- Housing and cylinder of a small air gripper. Datum: middle of the rear face, x across, y toward the tips, z through the thickness.
- Piston: 7.95 mm diameter, on the y axis, from y = 4.8 to a front stop at y = 18.94. Its seal reaches y = 12.2. A 3.8 mm return spring pushes against that front end.
- Rear stud: 8.46 mm collar to y = 2.5, then a 30° cone and an O-ring for an 8 mm bore. Two 1.5 x 16 mm pins cross it along x at y = 1.7, z = ±2.5.
- Two jaws, 4 mm thick, on 3 mm dowels at x = ±7.5, y = 25, each swinging 12°. Their tails reach back to y = 9.8. Behind y = 12.6 they stay 6 mm from the axis; ahead of it they enter the cylinder.
- Opening spring: 2.4 mm diameter, along x at y = 29.5.
- Loads: 0.8 MPa, 50 N per dowel.
- Space: 30 x 12 mm. Oily air.
- 3,000 a year.

Twelve millimetres of height must hold an 8 mm cylinder. A body 10 mm thick leaves 1.0 mm of wall, and 0.8 MPa stresses it to 0.8 x 4 / 1.0 = 3.2 MPa. Aluminium 6061-T6, milled, reamed and anodised, is ample.

The rear seat is 8.5 mm wide, so the seals pass the pin holes without touching them, and a cone leads them into the bore.

Each jaw slot is 4.1 mm high and has two floors. Beside the pressurised cylinder it stops 5 mm from the axis, which keeps 1.0 mm of wall. From y = 12.6, 0.4 mm ahead of the seal's last position, it goes deeper and lets the cams in. A 4.6 mm web stays between the slots and guides the opening spring in a 3.4 mm hole.

The dowel holes are 2.99 mm for a light press fit. With 2.95 mm of cheek on each side, 50 N gives 50 / (2 x 2.95 x 3) = 2.8 MPa. A 6 mm hole also passes through the face at y = 22.7, where it cuts through the web.

The part in CadQuery (millimetres):

```python
"""Body of the gripper with the threaded rear stud, which the code calls its cap.

The body itself has no thread: the M4 mounting holes are only in its sisters, PLAIN and SHANK.
"""

from math import cos, radians, sin, sqrt, tan
import cadquery as cq

EDGE = 0.4  # edge break round the bodies
LEAD_IN = 0.3  # chamfer at holes and ends
PIN_D = 3
PIN_SEAT_D = 2.99  # P7, a light press fit in the cheeks
SIDE_PLAY = 0.1  # jaw in its slot
CAP_COLLAR, CAP_MOUTH, CAP_CONE_Y, CAP_CONE_ANGLE = 0.5, 0.5, 2.45, 30
CAP_PIN_D, CAP_PIN_Y = 1.5, 1.7
RETURN_PLAY, RETURN_SEAT = 0.2, 0.3  # the return spring lies in the hollow piston and in a recess of the web
REAM_SHORT, REAM_STOCK = 0.7, 0.2  # the drilled end of the bore

thick, bevel, pivot_x = 10, 2.5, 7.5
bore, nose_r, return_d = 8, 25, 3.8  # the piston's nose is an arc of that radius
cap_pin_offset = 2.5  # across, from side to side
web, slot_r = 4.6, 1.6
window, heel_slot, heel_floor = 12.4, 17.5, 5  # slot ends behind the pivot, and the floor beside the cylinder
jaw_thick = 4
cam_centre, cam_r = (7.7, -4.8), 12
spring_hole, spring_y = 3.4, 4.5
width, length, corner, pivot_y = 20.5, 33, 1, 25
tip_d, tip_angle = 5.6, 25
FACE_HOLE_D, FACE_HOLE_Y = 6, 22.7  # only in this body


def nose_centre():
    """(r, z) of the centre of the piston's nose arc, with z from the tip."""
    angle = radians(tip_angle)
    return tip_d / 2 - nose_r * cos(angle), -nose_r * sin(angle)


def piston_tip():
    """Where the piston's tip stands when the jaws are closed: the arcs of nose and cam touch."""
    r, z = nose_centre()
    x, y = cam_centre
    return pivot_y + y - sqrt((nose_r + cam_r) ** 2 - (pivot_x + x - r) ** 2) - z


def slot_plan(start, end, height, r):
    """A rounded rectangle along the body, from start to end."""
    return (
        cq.Sketch()
        .push([((start + end) / 2, 0)])
        .rect(end - start, height)
        .reset()
        .vertices()
        .fillet(r)
    )


# the piston's front stop, where the lip seal is still short of the jaw windows
bore_floor = round(piston_tip(), 2)
top, side_x = thick / 2, width / 2
bevel_y, over = length - bevel, 5

# the plan of the body, anticlockwise from the rear
half = [(side_x, 0), (side_x, length - corner), (side_x - corner, length)]
body_outline = half + [(-a, b) for a, b in reversed(half)]
part = (
    cq.Workplane("XY")
    .polyline(body_outline)
    .close()
    .extrude(top, both=True)
    .faces("|Z")
    .edges("|Y or <Y")
    .chamfer(EDGE)
)

# bevels of the nose
nose_bevel = (
    cq.Workplane("YZ")
    .polyline([(bevel_y, top), (length, top - bevel), (length, top)])
    .close()
    .extrude(width, both=True)
)
part = part.cut(nose_bevel).cut(nose_bevel.mirror("XY"))

# jaw slots, with the web between them
flank = cq.Workplane("YZ", origin=(-side_x, 0, 0))
slot_height = jaw_thick + SIDE_PLAY
heel_start = pivot_y - heel_slot
for floor, start in [(heel_floor, heel_start), (web / 2, pivot_y - window)]:
    slot = flank.placeSketch(slot_plan(start, length + over, slot_height, slot_r)).extrude(side_x - floor)
    part = part.cut(slot).cut(slot.mirror("YZ"))

# lead-in for the jaw
lead_in = flank.placeSketch(
    slot_plan(heel_start - LEAD_IN, length + 2 * over, slot_height + 2 * LEAD_IN, slot_r + LEAD_IN)
).extrude(2 * LEAD_IN, taper=45)
part = part.cut(lead_in).cut(lead_in.mirror("YZ"))

# way of the opening spring, with room for it to bow
spring_way = (
    cq.Workplane("YZ")
    .center(pivot_y + spring_y, 0)
    .circle(spring_hole / 2)
    .extrude(web, both=True)
)
part = part.cut(spring_way)

# seat of the cap, cylinder and recess for the return spring
seat, bore_r = (bore + CAP_COLLAR) / 2, bore / 2
drilled, recess = (bore - REAM_STOCK) / 2, (return_d + RETURN_PLAY) / 2
slope = tan(radians(CAP_CONE_ANGLE))
cylinder = (
    cq.Workplane("XY")
    .polyline([
        (0, 0),
        (seat + CAP_MOUTH * slope, 0),
        (seat, CAP_MOUTH),
        (seat, CAP_CONE_Y),
        (bore_r, CAP_CONE_Y + (seat - bore_r) / slope),
        (bore_r, bore_floor - REAM_SHORT),
        (drilled, bore_floor - REAM_SHORT),
        (drilled, bore_floor),
        (recess, bore_floor),
        (recess, bore_floor + RETURN_SEAT),
        (0, bore_floor + RETURN_SEAT),
    ])
    .close()
    .revolve(360, (0, 0, 0), (0, 1, 0))
)
part = part.cut(cylinder)

for side in (1, -1):
    flank_plane = cq.Plane(origin=(side * side_x, 0, 0), xDir=(0, 1, 0), normal=(side, 0, 0))
    face_plane = cq.Plane(origin=(0, 0, side * top), xDir=(side, 0, 0), normal=(0, 0, side))
    part = (
        part.copyWorkplane(cq.Workplane(flank_plane))  # for the cap's pins
        .pushPoints([(CAP_PIN_Y, cap_pin_offset), (CAP_PIN_Y, -cap_pin_offset)])
        .cskHole(CAP_PIN_D, CAP_PIN_D + 2 * LEAD_IN, 90, depth=side_x)
    )
    part = (
        part.copyWorkplane(cq.Workplane(face_plane))
        .pushPoints([(pivot_x, pivot_y), (-pivot_x, pivot_y)])
        .cskHole(PIN_SEAT_D, PIN_D + 2 * LEAD_IN, 90, depth=top)
    )
    part = (
        part.copyWorkplane(cq.Workplane(face_plane))
        .pushPoints([(0, FACE_HOLE_Y)])
        .cskHole(FACE_HOLE_D, FACE_HOLE_D + LEAD_IN, 90, depth=top)
    )

result = part
```
